A delivery robot's main switch and charging socket lie in a pocket at its rear, and need a cover that staff open daily with one hand and cannot lose. The pocket is 104 × 44 mm with rounded ends and 21 mm deep, in a plastic panel 3 mm thick. The panel leans inward by 1.5° toward its top, while the pocket and the holes run level. The pocket narrows inward by 1.5° on each side. From the pocket's centre, the panel has 4.2 mm holes 32.5 mm above and 20 mm to either side, and one 3.2 mm hole 27.5 mm below. The panel's top edge is 41 mm above the centre. The cover must swing about 100° clear of the plug, and keep out splashes when shut. Make 2,000 a year for indoor use.

Hinge, seal and catch can all be one piece if the material is soft, so I press the cover from silicone. It needs no pin, spring or screw.

The flap is 112 × 52 mm and 2.5 mm thick, so it overlaps the pocket by 4 mm all round. A rim on its back enters the pocket about 6 mm deep and is 0.5 mm oversize on each side, which presses it against the wall.

Across the top, a 4 mm groove leaves 1.25 mm as the hinge. It lies in the outer face, inside the bend, so its width sets the swing. The lips of a 2 mm groove would meet at about 60°, and from there the flap would push back and prise at its anchors. At 4 mm they stay apart up to about 120°, and at 100° the skin on the outside of the bend stretches by about a quarter, which silicone bears. Two anchors with 4 mm stems and 5.8 mm barbs stay in the upper holes. The lower stud's barb is only 4.2 mm, so it pulls out first. A round tab over it gives the finger a hold. The barbs strip from the mould's core by stretching.

The part in build123d (millimetres):

```python
"""Port cover. A flap on a thin hinge. Two barbed anchors keep it on the panel, and a barbed stud under its pull tab keeps it shut.

The pocket's centre, on the panel's face, is at x = 0, y = 248.1, z = 200. z points up, and y out of the panel, toward the robot's rear.
"""

import math
from build123d import *

WALL = 3
DECK_Z = 241
TAIL_Y = 247
BAND_TAPER = 1.5
PORT = (104, 44)
PORT_Z = 200
FLAP_T, FLAP_HINGE = 2.5, PORT_Z + 27
FLAP_STUDS = [(-20, PORT_Z + 32.5, 4, 5.8), (20, PORT_Z + 32.5, 4, 5.8), (0, PORT_Z - 27.5, 3, 4.2)]  # x, z, stem, barb: two anchors, one catch
X = Vector(1, 0, 0)
Y = Vector(0, 1, 0)
CUT = Mode.SUBTRACT


def tan(degrees):
    return math.tan(math.radians(degrees))


def turn(before, corner, after):
    """The start, middle and end of the arc that rounds a corner (x, y, radius)."""
    p, radius = Vector(corner[:2]), corner[2] if len(corner) > 2 else 0
    if not radius:
        return [p]
    a, b = (Vector(before[:2]) - p).normalized(), (Vector(after[:2]) - p).normalized()
    half = math.acos(a.dot(b)) / 2
    return [p + a * (radius / math.tan(half)), p + (a + b).normalized() * (radius / math.sin(half) - radius), p + b * (radius / math.tan(half))]


def outline(corners, plane=Plane.XY):
    """A sketch through corners (x, y) or (x, y, radius), which faces along the plane's normal."""
    turns = [turn(corners[k - 1], p, corners[(k + 1) % len(corners)]) for k, p in enumerate(corners)]
    edges = []
    for here, following in zip(turns, turns[1:] + turns[:1]):
        if len(here) == 3:
            edges.append(Edge.make_three_point_arc(*here))
        if (following[0] - here[-1]).length > 1e-6:
            edges.append(Edge.make_line(here[-1], following[0]))
    face = Face(Wire(edges))
    return plane.location * (face if face.normal_at().Z > 0 else -face)


def oblong(width, height, radius, plane=Plane.XY, at=(0, 0)):
    x, y = at
    return outline([(x + i * width / 2, y + j * height / 2, radius) for i, j in ((1, -1), (1, 1), (-1, 1), (-1, -1))], plane)


def front(y):
    """The x-z plane at y; it faces forward."""
    return Plane.XZ.offset(-y)


def pin(at, way, d, length, draft=0):
    """A round boss or hole, d across at its start, which widens by its draft."""
    plane = Plane(Vector(at), z_dir=way)
    return Solid.make_cone(d / 2, d / 2 + length * tan(draft), length, plane) if draft else Solid.make_cylinder(d / 2, length, plane)


def band_out(z):
    return (DECK_Z - z) * tan(BAND_TAPER)


def port(grown, start, end):
    """The service pocket's shape from y = start to end."""
    size = lambda y: (PORT[0] + 2 * (grown + (y - TAIL_Y) * tan(1.5)), PORT[1] + 2 * (grown + (y - TAIL_Y) * tan(1.5)))
    return Solid.make_loft([oblong(*size(y), size(y)[1] / 2 - 1, front(y), (0, PORT_Z)).outer_wire() for y in (start, end)], True)


def port_face(z):
    """On the rear panel's upper face, z outward."""
    return Plane((0, TAIL_Y + band_out(z), z), x_dir=-X, z_dir=(0, 1, tan(BAND_TAPER)))


face, hinge = port_face(PORT_Z), port_face(FLAP_HINGE)
with BuildPart() as cover:
    extrude(oblong(PORT[0] + 8, PORT[1] + 8, PORT[1] / 2 + 3, face), FLAP_T)
    extrude(oblong(56, 16, 3, hinge, (0, 3)), FLAP_T)
    extrude(oblong(60, 4, 0, hinge.offset(FLAP_T / 2)), FLAP_T, mode=CUT)  # its lips stay apart up to 120 degrees
    add(pin(face.from_local_coords((0, -PORT[1] / 2 - 7, 0)), face.z_dir, 18, FLAP_T))  # pull tab
    add(port(0.5, TAIL_Y - 5, TAIL_Y + FLAP_T - 0.3))  # the rim seals in the pocket
    extrude(oblong(PORT[0] - 4, PORT[1] - 4, PORT[1] / 2 - 3, face), -10, mode=CUT)
    for x, z, stem, barb in FLAP_STUDS:
        y = TAIL_Y + band_out(z)
        add(pin((x, y + 1, z), -Y, stem, WALL + 1.1))
        add(pin((x, y - WALL - 0.1, z), -Y, barb, 3, -20))

result = cover.part
```
